A radar sensor looks out of a charging robot's pedestal to see whether people are near. It needs a window that it can see through and that keeps rain out.

1. The opening is a slot 59 × 15 mm with 7.4 mm end radii, in a painted steel wall 1.5 mm thick.
2. The outside should be flush with the wall, so that dirt and fingers find no ledge.
3. Behind it sits the sensor's case, 65 × 23 × 16 mm and 25 g, which the window carries.
4. Radar must pass, but the electronics should not show.
5. Outdoors, −10 to 45 °C, splashing water, sunlight.
6. 100 a year.

Metal would block the radar, so the window is plastic. Dark tinted acrylic hides the sensor and stands sunlight. For 100 a year I mill it from sheet and need no mould.

It has two steps. The front one is 58.6 × 14.6 mm, which leaves 0.2 mm a side in the slot, and 1.5 mm deep, so it ends flush with the wall's outside. The rear one is a plate 73 × 29 mm and 2 mm thick. It overlaps the slot by 7 mm all round, and that rim is bonded to the back of the wall. The bond seals the opening, and a push from outside can't be resisted by the slot itself, so the wide rim gives the adhesive its area.

The rear plate is larger than the sensor's case, so the case bonds flat on to it.

The model, in CadQuery:

```python
"""Sensor window."""

import cadquery as cq

SHELL_T = 1.5
WINDOW_W = 59
WINDOW_H = 15


def rounded_box(size, radius, at=0):
    """Stands on the plane, or hangs below it if the height is negative, with its upright edges rounded."""
    return (
        cq.Workplane("XY", origin=(0, 0, at))
        .rect(size[0], size[1])
        .extrude(size[2])
        .edges("|Z")
        .fillet(radius)
    )


def make_sensor_window():
    p = rounded_box((WINDOW_W - 0.4, WINDOW_H - 0.4, -SHELL_T), WINDOW_H / 2 - 0.3)
    return p.union(rounded_box((WINDOW_W + 14, WINDOW_H + 14, -2), 4, -SHELL_T))


result = make_sensor_window()
```
